The round door of a steam steriliser needs a seal that its user can wipe daily and replace without tools. Measured from the floor of the door's groove, which is 9 mm wide on a mean radius of 208.5 mm, the door's face lies 8 mm up; beside the groove, toward the centre, a 9 mm wide recess has its floor 5 mm up. The closed door brings a flat, ground ring face, 193.5 to 218.5 mm in radius, to 9.5 mm above the groove's floor, moving nearly square to it; a small motor does the last of the closing, steam then reaches 2.8 bar and 137 °C, and 400 seals are needed a year.

A solid ring squeezed hard enough to hold 2.8 bar would need a strong closing drive. I let the steam do the work with a lip seal: the lip leans toward the centre, only touches the ring at first, and is pressed on from behind as pressure rises. The recess under it lets the steam in.

Free, the seal is 12 mm high. The ring comes to 9.5 mm, so the lip bends by 2.5 mm, 21% of the height, enough to take up a slightly uneven gap. It touches at a radius of about 199 mm, well inside the ring's face.

The foot is 9.4 mm wide at its base for a 9 mm groove, so it holds by its own wedge and pulls out by hand. Its top, at 8.5 mm, stays 1 mm short of the ring and adds nothing to the closing force.

Silicone stays soft at 137 °C in steam. It is compression moulded as an endless ring, parted at the lip's tip and the foot's outer edge, so no flash lies across the sealing line.

CAD program (FreeCAD, mm):

```python
"""Gasket."""

import math

import FreeCAD as App
import Part
from FreeCAD import Vector

GROOVE_R = 208.5
GROOVE_W = 9
GASKET_H = 12

LIP_TIP = (GROOVE_R - 10.7, GASKET_H - 1.2)

w = GROOVE_W / 2

# Rounded corner where the lip rises from the flat top
r = 4
corner = Vector(GROOVE_R + 1.5 - w, 0, 8.5)
lip_top = Vector(GROOVE_R - w - 4.7, 0, GASKET_H)
along_flat = Vector(1, 0, 0)
along_lip = (lip_top - corner).normalize()
half_angle = along_flat.getAngle(along_lip) / 2
setback = r / math.tan(half_angle)
bisector = (along_flat + along_lip).normalize()
arc_start = corner + along_flat * setback
arc_mid = corner + bisector * (r / math.sin(half_angle) - r)
arc_end = corner + along_lip * setback

# Profile in the XZ plane, from the end of the arc round to its start
outline = Part.makePolygon([
    arc_end,
    lip_top,
    Vector(GROOVE_R - w - 5.7, 0, GASKET_H),
    Vector(LIP_TIP[0], 0, LIP_TIP[1]),
    Vector(GROOVE_R - w - 0.4, 0, 5.5),
    Vector(GROOVE_R - w, 0, 0),
    Vector(GROOVE_R + w + 0.4, 0, 0),
    Vector(GROOVE_R + w + 0.1, 0, 8),
    Vector(GROOVE_R + w - 0.5, 0, 8.5),
    arc_start,
])
arc = Part.Arc(arc_start, arc_mid, arc_end).toShape()
profile = Part.Face(Part.Wire(outline.Edges + [arc]))

result = profile.revolve(Vector(0, 0, 0), Vector(0, 0, 1), 360)
Part.show(result)
```
